Behind a robot's elbow a toothed belt runs between two pulleys, and the wrist's cables pass close over it. This piece keeps them apart and leads five cables, up to 6 mm thick, into a turning tube.

Datum: the tube's axis; y up, z backward, with z = 0 on the ends of three sleeves for M4 screws at 47 mm radius and 45°, 135° and 270°. The pulleys end at z = -3.5. The belt reaches 39 mm round the axis, and the small pulley 31 mm round (0, -84.5). The tube is 51 mm outside and 47 inside, ends at z = 2.5 and turns ±150°; the cables must not touch its rim. A still liner, 32 mm outside, runs along the axis through the tube and on to z = 35; the cables lie between the two. A connector begins at x = 43.5 and a cover's post at y = 40.4. A cable clip needs an M4 thread at (31, -36).

600 yearly, in cable grease and dust.

The cables move over this piece at every turn of the wrist, so it should be smooth and slippery: acetal, milled from plate, 10 mm thick.

Its outline covers the belt on both pulleys, with 42 mm to each side of the large one's axis and 37 round the small one's. It is cut flat at the sides, 1.5 mm short of the connector, and flat at the top below the cover's post.

The middle hole is 46 mm, which leaves the cables 7 mm round the liner and is a little smaller than the tube's bore, with a 5 mm radius on the cables' side. They bend over this still mouth and pass clear of the turning rim. From below, a recess 54 mm wide and 4 deep takes the tube's end with 1.5 mm of air all round, so no cable can slip between them.

The three screw heads are sunk in counterbores, clear of the cables. The clip's thread is cut straight into the plate, since it holds only a light loop.

CAD program (FreeCAD, mm):

```python
"""Belt guard."""

import math

import FreeCAD as App
import Part
from FreeCAD import Vector

LEAD = 0.5
CLEAR = {3: 3.4, 4: 4.5, 5: 5.5, 6: 6.6, 8: 9, 10: 11, 12: 13.5}
LOOP_CLIP_REACH = 15  # from the loop's middle to the screw
LOOP_CLIP_SCREW = 4
J4_CENTRES = 84.5
GUARD_T, GUARD_R, GUARD_POSTS = 10, (42, 37), (47, (45, 135, 270))  # the belt guard: its thickness; its radii over the two pulleys; its posts
GUARD_MOUTH = (46, 5)
GUARD_RECESS = (54, 4)
LOOP_CLIP_AT, LOOP_CLIP_TURN = (45, -42), -22  # the middle of the clip that holds the cables' slack loop, and its turn in degrees


def polar(r, angle, about=(0, 0)):
    return about[0] + r * math.cos(math.radians(angle)), about[1] + r * math.sin(math.radians(angle))


def hull(circles):
    """The face inside a band laid round circles (u, v, r), listed anticlockwise."""
    angles, edges = [], []
    for (u0, v0, r0), (u1, v1, r1) in zip(circles, circles[1:] + circles[:1]):
        angles.append(math.degrees(math.atan2(v1 - v0, u1 - u0) - math.acos((r0 - r1) / math.hypot(u1 - u0, v1 - v0))))
    for i, (u, v, r) in enumerate(circles):
        start, end = angles[i - 1], angles[i]
        middle = start + (end - start) % 360 / 2
        a, b, c = [Vector(*polar(r, angle, (u, v)), 0) for angle in (start, middle, end)]
        u1, v1, r1 = circles[(i + 1) % len(circles)]
        d = Vector(*polar(r1, end, (u1, v1)), 0)
        edges += [Part.Arc(a, b, c).toShape(), Part.LineSegment(c, d).toShape()]
    return Part.Face(Part.Wire(edges))


def rim(shape, r, z):
    """The round edges of radius r at height z, about the origin."""
    return [e for e in shape.Edges
            if isinstance(e.Curve, Part.Circle)
            and abs(e.Curve.Radius - r) < 1e-4
            and e.Curve.Center.distanceToPoint(Vector(0, 0, z)) < 1e-4]


J4_MOTOR_AT = (0, -J4_CENTRES)


def guard_outline():
    """Over both pulleys and the belt; flat at the top, under the rear cover's screw, and at the sides, beside the plug."""
    (large, small), (u, v) = GUARD_R, polar(GUARD_POSTS[0], GUARD_POSTS[1][0])
    return hull([(u, v, 6), (-u, v, 6), (20 - large, 0, 20), (*J4_MOTOR_AT, small), (large - 20, 0, 20)])


guard = guard_outline().extrude(Vector(0, 0, GUARD_T))

mouth = Part.makeCylinder(GUARD_MOUTH[0] / 2, GUARD_T + 2, Vector(0, 0, -1))
recess = Part.makeCylinder(GUARD_RECESS[0] / 2, GUARD_RECESS[1] + 1, Vector(0, 0, -1))
guard = guard.cut(mouth).cut(recess)
guard = guard.makeChamfer(LEAD, rim(guard, GUARD_RECESS[0] / 2, 0))
guard = guard.makeFillet(GUARD_MOUTH[1], rim(guard, GUARD_MOUTH[0] / 2, GUARD_T))  # the leads bend over this mouth, which stands still, and never touch the tube's end

# the posts' screws, with counterbores for their heads
for angle in GUARD_POSTS[1]:
    x, y = polar(GUARD_POSTS[0], angle)
    guard = guard.cut(Part.makeCylinder(CLEAR[4] / 2, GUARD_T + 2, Vector(x, y, -1)))
    guard = guard.cut(Part.makeCylinder(8 / 2, 4.4 + 1, Vector(x, y, GUARD_T - 4.4)))

# the loop clip's screw
x, y = polar(LOOP_CLIP_REACH, 180 + LOOP_CLIP_TURN, LOOP_CLIP_AT)
guard = guard.cut(Part.makeCylinder(LOOP_CLIP_SCREW / 2, GUARD_T + 2, Vector(x, y, -1)))

result = guard
Part.show(result)
```
